A 7.5 mm round cable leaves a plastic outlet through a notch, and that gap must keep out water jets. The datum lies on the cable's axis, 0.2 behind the foot of the wall's outer face; inward is plus.

The notch is an arch of 4.35 mm radius round the axis, open at the bottom and flaring by 2 degrees. The wall is 1.6 thick and leans inward by 4 degrees. The outlet comes down from above over the cable and clamps onto a rubber gasket, whose top ends up 5.3 below the axis. Inside, a metal flange on the cable starts at 2.9, and two ribs stand 10.1 apart.

The flange takes all pull, so this part only seals, but it must stay in the notch while the outlet is lowered. It can be threaded onto the cable before the plug is fitted. Temperature is up to about 90 °C; 100,000 are needed yearly.

The seal has to work round the cable, round the arch and down onto the gasket. One nitrile moulding with the notch's own shape covers all three: round on top, with a flat foot 5.3 mm below the axis.

Its bore matches the cable at 7.5. The neck's radius is 4.55 in an arch of 4.35, so 0.8 mm of rubber is squeezed to 0.6, a quarter, as the outlet comes down. The same screws press the foot onto the gasket.

To stay put, the neck is 1.9 long between a head outside and a lip inside. The head is 0.8 thick, 10.3 across at the wall, and tapers outward. The lip is 0.9 thick and 9.9 wide, so it passes between the ribs with 0.1 to spare each side, and ends 0.1 before the metal flange.

The ring is closed, with no slit to leak, because it goes on before the plug.

The part in build123d (millimetres):

```python
"""Power grommet.

x runs inward from the datum; z = 0 is the foot on the gasket, so the cable's axis lies at z = 5.3.
"""

from math import radians, tan
from build123d import *

LEAD_H = 5.3
POWER_D = 7.5
GROMMET_WALL, GROMMET_SQUEEZE, GROMMET_NECK, GROMMET_LIP = 0.6, 0.2, 1.9, 0.9
NOTCH_DRAFT = 2
CRIMP_X = 2.9
ANCHOR_CLEAR = 1.3


def slope(angle):
    return tan(radians(angle))


def arch_outline(radius):
    """The notch's shape: round over the lead, with sides that flare down to a flat foot."""
    spread = LEAD_H * slope(NOTCH_DRAFT)
    with BuildSketch() as arch:
        with BuildLine():
            Polyline((-radius, LEAD_H), (-radius - spread, 0), (radius + spread, 0), (radius, LEAD_H))
            CenterArc((0, LEAD_H), radius, 0, 180)
        make_face()
    return arch.sketch


lead_d = POWER_D

r, neck = lead_d / 2, lead_d / 2 + GROMMET_WALL + GROMMET_SQUEEZE
with BuildPart() as grommet:
    with BuildSketch(Plane.YZ):
        add(arch_outline(neck))
    extrude(amount=GROMMET_NECK)
    with BuildSketch(Plane.YZ.offset(GROMMET_NECK)) as lip:
        Rectangle(lead_d + 2 * ANCHOR_CLEAR - 0.2, LEAD_H + neck, align=(Align.CENTER, Align.MIN))
        fillet(lip.vertices().group_by(Axis.Y)[-1], 2)
    extrude(amount=GROMMET_LIP)
    with BuildSketch(Plane.YZ):
        with Locations((0, LEAD_H)):
            Circle(r + 1.4)
    extrude(amount=-0.8, taper=14)
    with Locations((0, 0, LEAD_H)):
        Cylinder(r, 2 * CRIMP_X, rotation=(0, 90, 0), mode=Mode.SUBTRACT)

result = grommet.part
```
